Design the loose half of the clamp that holds a hand pipette in a robot's head. Lab staff swap the pipette, so only this half should come off.

Take the handle's axis as x = y = 0 and the cradle's foot as z = 0. The plastic handle is 30 mm across. The fixed cradle holds its other side and ends in a flat face at y = +6, from x = -40 to +18, 41 mm high. Two M4 threads, 11 mm deep, enter that face at x = -24, z = 6 and 22. Two other screw heads at x = -34, in 8 mm counterbores, must stay reachable.

A hook on the pipette takes downward forces. Upward, the clamp must hold 100 N by grip alone. Fifty a year; wiped with alcohol.

Both screws lie on one side of the handle, so the jaw is a strap clamp: a heel on the cradle, a nose on the handle. It is milled from 6061 and anodised black.

The heel starts at x = -30, just clear of the other screw heads. When the nose touches, 0.3 mm is still open under the heel, and its face slopes away toward the handle. So it lands on its far edge, near x = -29, and the screws at -24 press the nose with 5/29 of their pull. At 1.5 kN per screw that is about 520 N. With friction of 0.3 on both sides of the handle, 2 × 0.3 × 520 = 310 N, three times the need.

The nose wraps about 106 degrees of the handle over 28 mm of height, which spreads the pressure on the plastic. Behind the handle the strap is 7 mm thick, and a rib adds 4 mm over part of the height.

CAD program (CadQuery, mm):

```python
"""Pipette jaw."""

import cadquery as cq

CLEARANCE = {2.5: 2.9, 3: 3.4, 4: 4.5, 5: 5.5, 6: 6.6, 8: 9}
PIPETTE_AT = (140, -45)
HANDLE_D = 30
CLAMP_X = (100, 158)
JAW_H = 28
CLAMP_SPLIT = -39
JAW_SCREWS = [(116, 6), (116, 22)]

JAW_BACK, HEEL_GAP = PIPETTE_AT[1] - 22, 0.3


def make_pipette_jaw():
    """A strap clamp: its screws draw the heel onto the cradle, and then press the nose onto the handle.
    The handle's axis stands at PIPETTE_AT, x = 140 and y = -45, not at the origin; z = 0 is the cradle's foot."""
    heel, front, nose = 110, CLAMP_X[1], PIPETTE_AT[1] - 9
    jaw = (
        cq.Workplane("XY")
        .polyline([
            (heel, JAW_BACK),
            (front, JAW_BACK),
            (front, nose),
            (122, nose),
            (122, CLAMP_SPLIT - 1),
            (heel + 2, CLAMP_SPLIT - HEEL_GAP),
            (heel, CLAMP_SPLIT - HEEL_GAP),
        ])
        .close()
        .extrude(JAW_H)
    )
    jaw = jaw.edges("|Z").edges("<Y").fillet(2)
    jaw = jaw.edges(cq.selectors.NearestToPointSelector((front, nose, JAW_H / 2))).fillet(1)
    jaw = jaw.edges(cq.selectors.NearestToPointSelector((122, nose, JAW_H / 2))).fillet(4.5)

    handle = cq.Workplane("XY").center(*PIPETTE_AT).circle(HANDLE_D / 2).extrude(JAW_H)
    rib = (
        cq.Workplane("XY", origin=(0, 0, JAW_H / 2))
        .polyline([
            (122, JAW_BACK),
            (136, JAW_BACK - 4),
            (front, JAW_BACK - 4),
            (front, JAW_BACK + 3),
            (122, JAW_BACK + 3),
        ])
        .close()
        .extrude(JAW_H / 2 - 2)
        .edges("|Z")
        .edges("<Y")
        .fillet(2)
    )
    screws = (
        cq.Workplane("XZ", origin=(0, JAW_BACK, 0))
        .pushPoints(JAW_SCREWS)
        .circle(CLEARANCE[4] / 2)
        .extrude(JAW_BACK - CLAMP_SPLIT)
    )
    return jaw.cut(handle).union(rib).cut(screws)


result = make_pipette_jaw()
```
